A servo motor's stator stack needs insulation on each end face, where 56 turns of 0.53 mm wire are needle-wound round each of twelve teeth and must stay out of the rotor's way. The stack has a 31 mm bore, teeth 4.2 mm wide between radii 16.4 and 24.4, slot mouths of 1.8 mm and three 1.6 mm holes at radius 25.7 in line with teeth; the frame's bore leaves a radius of 27, at one end a board lies 5.5 mm off the face and each tooth has two 0.64 mm square terminal pins with 0.05 mm corner radii, 25.3 mm out and 2.1 mm to either side of its centre line. The coils build up 1.5 mm at the bore and 3.1 mm at the root, the winding runs at up to 130 C and 230 V, and 100,000 are needed a year.

Wire guides, pin seats and insulation in one piece point to injection moulding. Glass-filled PBT of V0 grade insulates and stands the winding's heat.

The base is 1 mm thick and follows the teeth and slots. A saddle on each tooth is 2 mm high with 1 mm radii, so the wire doesn't bend over a sharp edge. Posts 4 mm high at the bore top the coil, which reaches 2 + 1.5 = 3.5 mm there; the outer wall, 5.5 mm high between the teeth, carries the board 0.4 mm clear of the 5.1 mm at the root.

Behind each tooth the wall drops to 4.2 mm, which leaves room to wrap the wire ends round their pins. The coil stands 5.1 - 4.2 = 0.9 mm above it there, so the last turns must be wound tight into the grooves between those below, or they can slip out toward the pins. The pin holes are 0.8 mm round, so only the corners of a square pin bite, by 0.03 mm each, and the brittle wall isn't stretched. Three 1.5 mm pegs locate the piece on the stack.

The model, in CadQuery:

```python
"""End insulator."""

from math import cos, radians, sin, tan
import cadquery as cq

MOULD_DRAFT = 1
SLOTS = 12
TOOTH_W, SLOT_FROM, SLOT_TO, SLOT_MOUTH, SLOT_R = 4.2, 16.4, 24.4, 1.8, 0.4  # the slot's floor is square to each tooth
HALF_PITCH = 180 / SLOTS
PEG_CIRCLE_R = 25.7
PEG_D = 1.5
PEG_L = 2
INSULATOR_R, INSULATOR_T = (15.6, 26.7), 1
SADDLE_H, POST_H, WALL_H, WALL_T = 2, 4, 5.5, 1.3
TERMINAL_AT = (25.3, 2.1)
TERMINAL_SEAT = 0.8
TERMINAL_PAD_W = 6.8
TERMINAL_PAD_H = 4.2
TERMINAL_DEPTH = 2.4


def polar(r, angle):
    return r * cos(radians(angle)), r * sin(radians(angle))


def lean(height, angle):
    """How far a drafted wall moves over its height."""
    return height * tan(radians(angle))


def around(piece, start=0):
    """One copy of a piece for each slot or tooth."""
    return cq.Workplane("XY").polarArray(0, start, 360, SLOTS).eachpoint(lambda loc: piece.val().moved(loc))


def slot_half_width(radial):
    """Half the width of a stator slot between its parallel-sided teeth."""
    return lean(radial, HALF_PITCH) - TOOTH_W / 2 / cos(radians(HALF_PITCH))


def slot_corners():
    """Half a slot on +x: the corner under the tooth's tip, the one at its root, and the middle of the floor."""
    c, s = polar(1, HALF_PITCH)
    return [(SLOT_FROM, slot_half_width(SLOT_FROM)), (SLOT_TO * c + TOOTH_W / 2 * s, SLOT_TO * s - TOOTH_W / 2 * c), (SLOT_TO / c, 0)]


def slot_room():
    """The winding room of one slot and its mouth, on +x."""
    half = slot_corners()
    room = (
        cq.Workplane("XY")
        .polyline([(x, -y) for x, y in half[:-1]] + half[::-1])
        .close()
        .extrude(WALL_H)
        .edges("|Z")
        .fillet(SLOT_R)
    )
    mouth = cq.Workplane("XY").center(SLOT_FROM, 0).rect(4, SLOT_MOUTH).extrude(WALL_H)
    return room.union(mouth)


TERMINALS = [(TERMINAL_AT[0], side * TERMINAL_AT[1]) for side in (-1, 1)]  # of the tooth on +x


def end_insulator_body():
    inner, outer = INSULATOR_R
    # outer wall, base and the posts that keep the wire out of the bore
    insulator = (
        cq.Workplane("XZ")
        .polyline([(inner, 0), (outer, 0), (outer - lean(WALL_H, MOULD_DRAFT), WALL_H), (outer - WALL_T + lean(WALL_H, MOULD_DRAFT), WALL_H),
                   (outer - WALL_T, INSULATOR_T), (SLOT_FROM + 0.1, INSULATOR_T), (SLOT_FROM, POST_H), (inner, POST_H)])
        .close()
        .revolve(360, (0, 0, 0), (0, 1, 0))
    )
    # a rounded saddle on each tooth
    saddle = (
        cq.Workplane("XY", origin=(SLOT_FROM - 0.2, 0, 0))
        .box(outer - WALL_T / 2 - SLOT_FROM, TOOTH_W, SADDLE_H, centered=(False, True, False))
        .edges("|X and >Z")
        .fillet(SADDLE_H - INSULATOR_T)
    )
    insulator = insulator.union(around(saddle))
    # behind each tooth the wall is lower and thicker, and carries the terminal pins
    pad_corner_r = (SLOT_TO - 0.1) / cos(radians(HALF_PITCH))
    pads = (
        cq.Workplane("XY")
        .circle(outer - WALL_T / 2)
        .polyline([polar(pad_corner_r, (2 * i + 1) * HALF_PITCH) for i in range(SLOTS)])
        .close()
        .extrude(TERMINAL_PAD_H)
    )
    above_pads = (
        cq.Workplane("XY", origin=(0, 0, TERMINAL_PAD_H))
        .polarArray(TERMINAL_AT[0], 0, 360, SLOTS)
        .rect(4 * WALL_T, TERMINAL_PAD_W)
        .extrude(WALL_H)
    )
    insulator = insulator.union(pads).cut(above_pads).cut(around(slot_room(), HALF_PITCH))
    pegs = cq.Workplane("XY").polarArray(PEG_CIRCLE_R, 0, 360, 3).circle(PEG_D / 2).extrude(-PEG_L)
    return insulator.union(pegs)


terminal_seats = (
    cq.Workplane("XY", origin=(0, 0, TERMINAL_PAD_H))
    .pushPoints(TERMINALS)
    .circle(TERMINAL_SEAT / 2)
    .extrude(-TERMINAL_DEPTH)
)

result = end_insulator_body().cut(around(terminal_seats))
```
